- Middle reduction gear in a small crawler's gear case, 500 a year.
- Driven by a pinion of 15 teeth, module 0.8, 20° pressure angle, profile shift +0.3, 7 mm wide, at 22.4 mm centres. Reduction about 2.73:1.
- Datum: the face of the 9 mm collar on this gear's own shaft.
- Shaft seat: 7.02 mm, plain, running 6 mm on from the collar. The pinion's middle is at 3 mm.
- Other gears turn close by: one ends 1 mm before the datum, another starts 7.5 mm after it.
- Case room: 18.5 mm radius.
- Torque: 1.0 N m, 1.5 in a snag; about 500 rpm, both ways, lightly greased.

The ratio gives 41 teeth. Pitch radii of 6 and 16.4 mm already add up to 22.4, so a shift of −0.3 balances the pinion's. The tip diameter becomes 33.9 mm, 1.5 mm inside the case all round.

Neighbouring gears leave little length, so there is no hub or pin. A plain 6 mm disc against the collar keeps 1 mm from one gear and 1.5 mm from the other.

Its 7 mm bore is pressed on the 7.02 mm seat. That gives about 280 MPa of pressure and, with friction of 0.1, a grip near 12 N m against 1.5. Small chamfers at the bore start the press straight.

C45 is hobbed and hardened, then the bore is ground, since hardening could use up the 0.02 mm of interference. A snag loads the tooth root to only about 55 MPa.

The model, in CadQuery:

```python
"""Second gear. z = 0 is the middle of its width; the brief's datum, the collar's face, is at z = -3."""

import cadquery as cq
from math import acos, cos, degrees, pi, radians, sin, tan

PRESSURE_ANGLE = 20

MODULE = 0.8
TEETH = 41
WIDTH = 6
SHIFT = -0.3
BACKLASH = 0.06
GEAR_SEAT_D = 7

pitch_d = MODULE * TEETH
tip_d = pitch_d + 2 * MODULE * (1 + SHIFT)
root_d = tip_d - 4.5 * MODULE


def polar(radius, angle):
    return (radius * cos(radians(angle)), radius * sin(radians(angle)))


def tooth_outline():
    """All involute teeth of a gear, with one tooth centred on +x."""
    alpha = radians(PRESSURE_ANGLE)
    pitch, tip, root = pitch_d / 2, tip_d / 2, root_d / 2
    base = pitch * cos(alpha)
    at_pitch = (pi / 2 + 2 * SHIFT * tan(alpha)) / TEETH - BACKLASH / pitch / 2

    def half(r):
        roll = acos(min(base / r, 1))
        return degrees(at_pitch + tan(alpha) - alpha - tan(roll) + roll)

    middle, step = (base + tip) / 2, 360 / TEETH
    outline = cq.Workplane("XY", origin=(0, 0, -WIDTH / 2)).moveTo(*polar(root, -half(base)))
    for k in range(TEETH):
        a = k * step
        outline = (
            outline.lineTo(*polar(base, a - half(base)))
            .threePointArc(polar(middle, a - half(middle)), polar(tip, a - half(tip)))
            .threePointArc(polar(tip, a), polar(tip, a + half(tip)))
            .threePointArc(polar(middle, a + half(middle)), polar(base, a + half(base)))
            .lineTo(*polar(root, a + half(base)))
            .threePointArc(polar(root, a + step / 2), polar(root, a + step - half(base)))
        )
    return outline.close()


bore = cq.Workplane("XY").circle(GEAR_SEAT_D / 2).extrude(WIDTH, both=True)

result = (
    tooth_outline()
    .extrude(WIDTH)
    .cut(bore)
    .faces("|Z")
    .edges(cq.selectors.BoxSelector((-5, -5, -5), (5, 5, 5), boundingbox=True))
    .chamfer(0.3)
)
```
